This rotor spins two chip buckets at 4,000 rpm. The buckets must hang upright at rest for pipetting, swing out exactly 90°, and lift out by hand.

Datum: the shaft's shoulder and axis. The shaft is 8 mm with a 2 mm key and ends 15.5 above the shoulder, where an M4 thumb screw clamps the rotor. The bowl is 114 across inside. A lid lies 33.5 above the shoulder.

Each bucket has two 2.5 mm pins, 52 over their ends. Its tray is 30 long radially, 28 wide, and lies 4 to 15 below the pins. Two ears, 42 over both and 6 thick, reach from 15 below the pins to 12 above.

A loaded bucket weighs up to 30 g. With its mass 42 mm from the axis, it pulls 0.030 x 419² x 0.042 = 221 N. The two seats must be told apart at a glance. 300 a year.

Two buckets opposite each other balance, so the rotor is a 104 mm disc, 16 thick, with a window for each. It clears the bowl by 5. The pivots are at a radius of 32, and the ears of a swung bucket reach about 51.5.

The pins drop into slots 2.6 wide that are open at the top, so a bucket lifts straight out. Each pin takes 110 N on about 4.7 mm of slot: 110 / (2.5 x 4.7) = 9.4 N/mm². At least 11 mm of metal lies outside it.

Two ledges at each window stop the swing. Their outer faces are 3 inside the pivot line and meet the ears when the bucket hangs. Their tops are 3 below it and meet the same faces at 90°.

One 3.5 mm hole marks one side and two 2.5 mm holes the other, at radii where they balance. The marks lie midway between the seats: seen from above, seat 1 is the next one anticlockwise from the single hole. That takes a rule, not a glance, so the rotor as drawn misses this need. A 1 and a 2, each 4 high, must be laser-marked on its top after anodising, in the 6 mm between the thumb screw's 16 mm head and each seat's pocket. The rotor is milled 6061-T6, with a broached keyway, then balanced and anodised.

The model, in build123d:

```python
"""Chip rotor. Z is the shaft's axis, and the shaft's shoulder lies at Z = 140."""

from build123d import *

CUT = Mode.SUBTRACT
RIGHT = (1, 0, 0)
REAR = (0, 1, 0)
UP = (0, 0, 1)
KEY_W = 2
KEY_TO = 5
SWING_Z, ROTOR_Z, ROTOR_TOP = 152, 140, 156
CHIP_R = 32
CHIP_LEDGE = 3
CHIP_HALF, CHIP_EAR = 14, 21  # half widths of the chip bucket's tray and over its ears
CHIP_SEATS = [Rot(0, 0, 90 + 180 * k) * Pos(CHIP_R, 0, SWING_Z) for k in range(2)]


def rect(u0, u1, v0, v1, r=0):
    with BuildSketch() as s, Locations(((u0 + u1) / 2, (v0 + v1) / 2)):
        RectangleRounded(abs(u1 - u0), abs(v1 - v0), r) if r else Rectangle(abs(u1 - u0), abs(v1 - v0))
    return s.sketch


def pads(w, h, r=0, at=((0, 0),)):
    with BuildSketch() as s, Locations(*at):
        RectangleRounded(w, h, r) if r else Rectangle(w, h)
    return s.sketch


def discs(d, at=((0, 0),)):
    with BuildSketch() as s, Locations(*at):
        Circle(d / 2)
    return s.sketch


def outline(*corners):
    """A polygon; a corner's third number is its radius."""
    with BuildSketch() as s:
        Polygon(*[c[:2] for c in corners], align=None)
        for u, v, r in (c for c in corners if len(c) > 2):
            fillet(s.vertices().sort_by_distance((u, v, 0))[0], r)
    return s.sketch


def prism(sketch, axis, start, end, mode=Mode.ADD):
    """Extrudes a sketch, drawn in (y, z), (x, z) or (x, y), along X, Y or Z."""
    plane, way = {"X": (Plane.YZ, RIGHT), "Y": (Plane.XZ, REAR), "Z": (Plane.XY, UP)}[axis]
    return extrude(Pos(Vector(way) * min(start, end)) * (plane * sketch), abs(end - start), dir=way, mode=mode)


def rotor(d, seats, pocket, window, pin, span):
    """A disc with a pocket for each bucket. The ledge in it stops the bucket both hanging and swung out."""
    with BuildPart() as p:
        prism(discs(d) - discs(8) - rect(0, KEY_TO, -KEY_W / 2, KEY_W / 2), "Z", ROTOR_Z, ROTOR_TOP)
        for seat in seats:
            extrude(seat * pocket, 20, mode=CUT)
            extrude(seat * window, 20, both=True, mode=CUT)
            extrude(seat * Pos(0, 0, -pin / 2) * pads(pin + 0.1, span, pin / 2 - 0.2), 20, mode=CUT)
    return p.part


tray, ears = CHIP_HALF + 0.3, CHIP_EAR + 0.3
side = [(30, ears), (-CHIP_LEDGE, ears, 2.1), (-CHIP_LEDGE, tray, 2.6), (-18, tray, 3.2)]
window = outline(*side, *[(x, -y, *r) for x, y, *r in side[::-1]])
with BuildPart() as p:
    add(rotor(104, CHIP_SEATS, Pos(0, 0, -CHIP_LEDGE) * rect(-18, 30, -ears, ears, 3.2), window, 2.5, 54))
    prism(discs(3.5, [(40, 0)]) + discs(2.5, [(-39.2, -4), (-39.2, 4)]), "Z", ROTOR_Z, ROTOR_TOP, CUT)  # balanced marks: seat 1 lies anticlockwise of the single hole

result = p.part
```
